- Left side plate of a folding knife's handle. It guides a blade and a corkscrew and ties the handle together.
- Datum: x runs to the butt, y to the back, and the blade's pivot is at (3.5, −2.9).
- Its inner face lies on 3 mm thick springs, 1.5 mm from the middle plane. A bolster and a scale are fixed outside.
- Pins: 3.4 mm at the datum pivot; 2.6 mm at (60.4, 7.9) for the corkscrew and at (107.8, −6.9).
- Press-fit dowels: 3 mm at (24, 5.9); 2.5 mm at (53.5, 6.9) and (43, 2.9).
- Scale pins, 2.6 mm, at (39.5, 0) and (91.5, −4.7). The shut blade passes here, so nothing may stand proud inside.
- The stowed worm, 6.6 mm across, has its axis from (71.2, 7.6) to (98.7, 3.0) and must lie open to the back.
- The shut blade's point, at (107.5, −16.3), must be covered.
- Loads on this plate: 315 N at the corkscrew's pin, toward the back; 500 N at the blade's pivot.
- Wet hands, wine and juice. 2,000 a year.

Pins bear on this plate, so its thickness is checked there. At 1.5 mm, the blade's pivot presses with 500 / (3.4 × 1.5) = 98 MPa and the corkscrew's pin with 315 / (2.6 × 1.5) = 81 MPa. Annealed 304 stainless carries both and stands wine.

The outline is laser-cut from sheet. Its back drops into a cutaway whose floor runs parallel to the worm, 0.8 mm below it, and rises again at the butt to guard the worm's point. The butt reaches 1.5 mm past the blade's point.

Above the corkscrew's pin about 1.8 mm of metal is left toward the back. The pull shears it at 315 / (2 × 1.8 × 1.5) = 58 MPa.

The three dowel holes are 0.02 mm under size for a press fit. The two scale-pin holes are countersunk inside, 3.3 mm across at 90°, so that the peened ends finish flush and the blade can pass.

The part in FreeCAD (millimetres):

```python
"""Left liner."""

import math

import FreeCAD as App
import Part
from FreeCAD import Vector

SPRING_T, LINER_T = 3, 1.5
BACK = [(-8, 9.8, 0), (37, 8.9, 200), (63, 11.3, 18), (69, 9, 3), (71.5, 3.4, 2.5)]
BUTT = [(99.5, -1.3, 2.5), (103, 3.6, 2), (110, -1.4, 20), (116.2, -10.3, 5), (112.4, -16.1, 7), (106.3, -18.3, 2)]
BELLY = [(97, -10, 25), (73, -7.3, 100), (37, -10.2, 130), (17, -8.9, 130), (-8, -10.8, 0)]
FRONT_X, FRONT_Y, FRONT_R = -5.7, 0.5, 21  # the bolster's convex front
PIVOT = (3.5, -2.9)
PIVOT_D = 3.4
SCREW_PIVOT, TAIL_PIN, PIN_D, PIN_HEAD = (60.4, 7.9), (107.8, -6.9), 2.6, 3.3  # soft, and barely spread, to spare the scales
SCALE_PINS = [(39.5, 0), (91.5, -4.7)]  # they end flush inside the liner, since the shut blade lies behind them
FOOT_ANGLE = 90
SPRING_PIN, SPRING_PIN_D = (24, 5.9), 3
BACK_REST, SCREW_REST, REST_D, TIGHT = (53.5, 6.9), (43, 2.9), 2.5, 0.02
LINER_HOLES = [(SPRING_PIN, SPRING_PIN_D - TIGHT), (BACK_REST, REST_D - TIGHT), (SCREW_REST, REST_D - TIGHT), (SCREW_PIVOT, PIN_D), (TAIL_PIN, PIN_D)]


def rounded(points, z):
    """Lines through the points, with each corner's radius."""
    first = Vector(points[0][0], points[0][1], z)
    last = Vector(points[-1][0], points[-1][1], z)
    edges = []
    position = first
    for before, (x, y, r), after in zip(points, points[1:], points[2:]):
        corner = Vector(x, y, z)
        back = (Vector(before[0], before[1], z) - corner).normalize()
        ahead = (Vector(after[0], after[1], z) - corner).normalize()
        half = back.getAngle(ahead) / 2
        setback = r / math.tan(half)
        start, end = corner + back * setback, corner + ahead * setback
        middle = corner + (back + ahead).normalize() * (r / math.sin(half) - r)
        edges.append(Part.LineSegment(position, start).toShape())
        edges.append(Part.Arc(start, middle, end).toShape())
        position = end
    edges.append(Part.LineSegment(position, last).toShape())
    edges.append(Part.LineSegment(last, first).toShape())
    return Part.Wire(edges)


def handle_outline(z, thickness):
    centre = Vector(FRONT_X + FRONT_R, FRONT_Y, z)
    top, bottom = centre + Vector(0, FRONT_R, 0), centre + Vector(0, -FRONT_R, 0)
    arc = Part.Arc(top, centre + Vector(-FRONT_R, 0, 0), bottom).toShape()
    sides = Part.makePolygon([bottom, bottom + Vector(120, 0, 0), top + Vector(120, 0, 0), top])
    front = Part.Face(Part.Wire([arc] + sides.Edges)).extrude(Vector(0, 0, thickness))
    return Part.Face(rounded(BACK + BUTT + BELLY, z)).extrude(Vector(0, 0, thickness)).common(front)


liner = handle_outline(SPRING_T / 2, LINER_T)
for (x, y), d in [(PIVOT, PIVOT_D), *LINER_HOLES]:
    liner = liner.cut(Part.makeCylinder(d / 2, 2 * SPRING_T, Vector(x, y, 0)))

# the scale pins' feet are countersunk from below
foot_depth = PIN_HEAD / 2 / math.tan(math.radians(FOOT_ANGLE / 2))
for x, y in SCALE_PINS:
    liner = liner.cut(Part.makeCylinder(PIN_D / 2, 2 * SPRING_T, Vector(x, y, 0)))
    liner = liner.cut(Part.makeCone(PIN_HEAD / 2, 0, foot_depth, Vector(x, y, SPRING_T / 2)))

result = liner
Part.show(result)
```
